A pool cleaner's motor, 52 x 104 mm, needs a dry enclosure in the pumped water that passes 37 W of heat and holds 0.5 bar; 20,000 a year. From the motor's centre, its front face at -52 mm fastens with two M4 screws 38 mm apart, round a 21.4 mm seal tube. A heat-conducting sleeve on it grows from 53.5 mm at the front to 55.4 mm at the back, with a cuff 1.15 mm thick under the face outside 23.5 mm radius. End caps meet the enclosure at ±78 mm with 55.4 mm spigots, 2.5 mm O-rings, 64.4 mm flanges and four 2.9 mm tapping screws each on 33 mm radius. Saddles of 31.2 mm radius carry it at ±37.5 mm. The supply enters radially at +63 mm, through a 26 mm hole in the hood: an M20 x 1.5 gland, its shoulder 51 mm from the axis on a 1.5 mm gasket squeezed to 1.2 mm, above a 16 mm plug body with a 13 x 2 mm O-ring and a 10.2 x 5 mm keyed plug, pulled outward with 200 N.

The wall has to seal, carry the cable's pull and let heat out, so I keep it at 2.6 mm and injection mould it in PBT-GF30, which is stiff and takes up little water. At 0.5 bar the hoop stress is only about 0.05 x 29 / 2.6 = 0.6 MPa.

Two side cores form the bores from either end, so no parting line crosses an O-ring seat. The motor's room tapers by 0.52° toward its face, which lets the core out and wedges the sleeve. A 3 mm bulkhead takes the two motor screws, with a 1 mm recess that clamps the cuff.

The neck is cored with a cup and a keyed slot for the plug, then drilled and tapped M20 over 10.8 mm, so the pull goes into thread. Raised bands fit the saddles, and webbed bosses take the cap screws.

CAD program (build123d, mm):

```python
"""Motor housing."""

import functools
import math
from build123d import *

FINE_DRAFT = 0.6
PILOT = 2.3
BOSS_D = 6.6
GLAND_Y = 63
NECK_D = 25.6
POD_END, POD_BORE, POD_DRAFT, POD_WALL, POD_FLANGE_R, BULKHEAD_T = 78, 27.85, 0.52, 2.6, 32.2, 3
GROOVE_R = 29.7
GROOVE_L = 3.4
CAP_SCREW_R = 33
EAR_L = 11
SADDLE_Y, SADDLE_R = 37.5, 31.2
NECK_TOP = 49.8
CUP_FLOOR = 30.5
CUP_TOP = 39
CUP_D = 16.4
GLAND_THREAD_D = 20
MOTOR_L = 104
MOTOR_SCREW_R = 19
NOSE_R = 10.7
CUFF_R = 23.5
CUFF_T = 1
BOARD_T = 1.6
BOARD_GAP = 7
SOCKET_W = 10
SUB = Mode.SUBTRACT
ENDS = (1, -1)


def sin(degrees):
    return math.sin(math.radians(degrees))


def cos(degrees):
    return math.cos(math.radians(degrees))


def tan(degrees):
    return math.tan(math.radians(degrees))


def up(z):
    return Plane.XY.offset(z)


def polygon(points, plane=Plane.XY):
    return plane * Face(Wire.make_polygon(points))


def turn(*points, mode=Mode.ADD):
    """Revolves a profile of (radius, z) about Z."""
    return revolve(polygon(points, Plane.XZ), Axis.Z, mode=mode)


def rod(diameter, start, way, length, draft=0.0):
    """A cylinder, or a cone that narrows along its way."""
    plane = Plane(start, z_dir=way)
    return Solid.make_cone(diameter / 2, diameter / 2 - length * tan(draft), length, plane) if draft else Solid.make_cylinder(diameter / 2, length, plane)


def ring_of(count, *shapes, start=0.0):
    """Copies at even steps about Z."""
    return [shape.rotate(Axis.Z, start + k * 360 / count) for k in range(count) for shape in shapes]


def four_of(shape):
    """A feature at all four corners."""
    return ring_of(2, shape, shape.mirror(Plane.YZ))


CAP_SCREWS = [(CAP_SCREW_R * cos(a), CAP_SCREW_R * sin(a)) for a in range(45, 360, 90)]
MOTOR_SCREWS = [(s * MOTOR_SCREW_R, 0) for s in ENDS]
MOTOR_FACE, MOTOR_BACK = -MOTOR_L / 2, MOTOR_L / 2
BOARD_Y = MOTOR_BACK + BOARD_GAP
SOCKET_T = 2 * (GLAND_Y - BOARD_Y - BOARD_T)


def pod_bore(y):
    """The radius of the motor's room."""
    return POD_BORE - (POD_END - GROOVE_L - y) * tan(POD_DRAFT)


def key_plan(grow):
    """The XT30 plug's outline, keyed by two cut corners."""
    x, y = SOCKET_W / 2 + grow, SOCKET_T / 2 + grow
    return polygon([(-x, -y), (x - 1.2, -y), (x, 1.2 - y), (x, y - 1.2), (x - 1.2, y), (-x, y)])


def housing_rooms():
    """What the two side cores form: the front room, and the motor's room."""
    rooms = []
    for s, wall in ((-1, MOTOR_FACE - BULKHEAD_T), (1, MOTOR_FACE)):
        end, step = s * POD_END, s * (POD_END - GROOVE_L)
        with BuildPart() as room:
            floor = [(pod_bore(-wall), wall)] if s < 0 else [(CUFF_R - 0.5, wall), (CUFF_R - 0.2, wall - CUFF_T), (pod_bore(wall - CUFF_T), wall - CUFF_T)]
            revolve(polygon([(0, wall), *floor, (POD_BORE, step), (GROOVE_R, step), (GROOVE_R, end - s * 0.8), (GROOVE_R + 0.3, end), (0, end)]), Axis.Y)
            add([rod(PILOT, (x, end, z), (0, -s, 0), EAR_L - 0.5) for x, z in CAP_SCREWS])
            if s < 0:
                add([rod(2 * NOSE_R + 1, (0, wall, 0), (0, 1, 0), BULKHEAD_T), *[rod(4.4, (x, wall, z), (0, 1, 0), BULKHEAD_T) for x, z in MOTOR_SCREWS]])
        rooms.append(room.part)
    return rooms


def neck_bore():
    """M20 x 1.5 for the gland, over a cup for the lead's moulded end and a keyed slot for its plug."""
    r, thread_r = CUP_D / 2, GLAND_THREAD_D / 2
    with BuildPart() as bore:
        turn((0, CUP_FLOOR), (r - 0.08, CUP_FLOOR), (r, CUP_TOP - 1), (r + 0.4, CUP_TOP), (thread_r, CUP_TOP), (thread_r, NECK_TOP), (0, NECK_TOP))
        extrude(up(CUP_FLOOR) * key_plan(0.3), 4, dir=(0, 0, -1))
    return bore.part.translate((0, GLAND_Y, 0))


@functools.cache
def make_motor_housing():
    """About the pump's axis, Y."""
    thick, thin, flange = POD_BORE + POD_WALL, pod_bore(MOTOR_FACE) + POD_WALL, POD_END - EAR_L - 1.5
    with BuildPart() as housing:
        profile = [(0, -POD_END), (POD_FLANGE_R, -POD_END), (POD_FLANGE_R, 5 - POD_END), (thick, 7 - POD_END), (thick - 0.2, MOTOR_FACE - BULKHEAD_T), (thin, MOTOR_FACE + 2)]
        for y in (-SADDLE_Y, SADDLE_Y):
            r = pod_bore(y) + POD_WALL
            profile += [(r, y - 3), (SADDLE_R, y - 1.8), (SADDLE_R, y + 1.8), (r, y + 3)]
        revolve(polygon(profile + [(thick, POD_END - 7), (POD_FLANGE_R, POD_END - 5), (POD_FLANGE_R, POD_END), (0, POD_END)]), Axis.Y)
        # screw bosses, webbed to the tube along the mould's pull
        (x, z), r = CAP_SCREWS[0], BOSS_D / 2 - 0.3
        with BuildPart(mode=Mode.PRIVATE) as ear:
            with BuildSketch(Plane.XZ.offset(-POD_END)):
                with Locations((x, z)):
                    Circle(r)
                Polygon((x - r - 0.2, 8), (x + r + 0.3, 8), (x + r, z), (x - r, z), align=None)
            extrude(amount=EAR_L + 3)
            split(bisect_by=Plane((0, flange, z), z_dir=(0, cos(2), -sin(2))))
        add(four_of(ear.solid()) + four_of(ear.solid().mirror(Plane.XY)))
        add(rod(NECK_D + 0.5, (0, GLAND_Y, 22), (0, 0, 1), NECK_TOP - 22, FINE_DRAFT))
        add([*housing_rooms(), neck_bore()], mode=SUB)
    return housing.part


result = make_motor_housing()
```
